Each of a drone's four lift motors holds a carbon rotor whose hub is 44 mm across and 10 mm thick, and the part wanted here presses that hub onto the motor. A 10 mm pilot on the motor passes through the hub and stands 2.5 mm above it; four M4 button-head screws on a 23 mm circle reach through into 7.5 mm deep threads. The joint must carry 8.3 N m by friction and 234 N of upward thrust, outdoors in rain, and 48 are needed a year.

Friction sets the clamp force. At 11.5 mm radius, 8.3 N m is 722 N; on the motor's face, at a coefficient of 0.2, it asks for 3.6 kN, or 900 N a screw. The 234 N of thrust comes on top.

Bare screw heads would press on the carbon with about 30 MPa. A flat disc of 36 mm spreads the force over some 870 mm², or 4 MPa, and covers the heads, which reach 31 mm across.

It is 3 mm thick, so the pilot centres it without standing proud, and an M4 × 20 screw still finds 7 mm of thread. The centre hole is 10.2 mm and the four others 4.5 mm. A flat disc suits laser cutting from 6061-T6 sheet. It is deburred so that no edge marks the carbon, then anodised black against the weather.

CAD program (CadQuery, mm):

```python
"""Rotor clamp."""

import cadquery as cq

SLIDE = 0.2
CLEAR = {3: 3.4, 4: 4.5, 5: 5.5, 6: 6.6, 8: 8.5}
ROTOR_PCD = 23
PILOT_D = 10
ROTOR_CLAMP_D, ROTOR_CLAMP_T = 36, 3

d = ROTOR_CLAMP_D
thickness = ROTOR_CLAMP_T
pcd = ROTOR_PCD
count = 4
thread = 4

result = (
    cq.Workplane("XY")
    .workplane(offset=-thickness / 2)
    .circle(d / 2)
    .circle((PILOT_D + SLIDE) / 2)
    .polarArray(pcd / 2, 180 / count, 360, count)
    .circle(CLEAR[thread] / 2)
    .extrude(thickness)
)
```
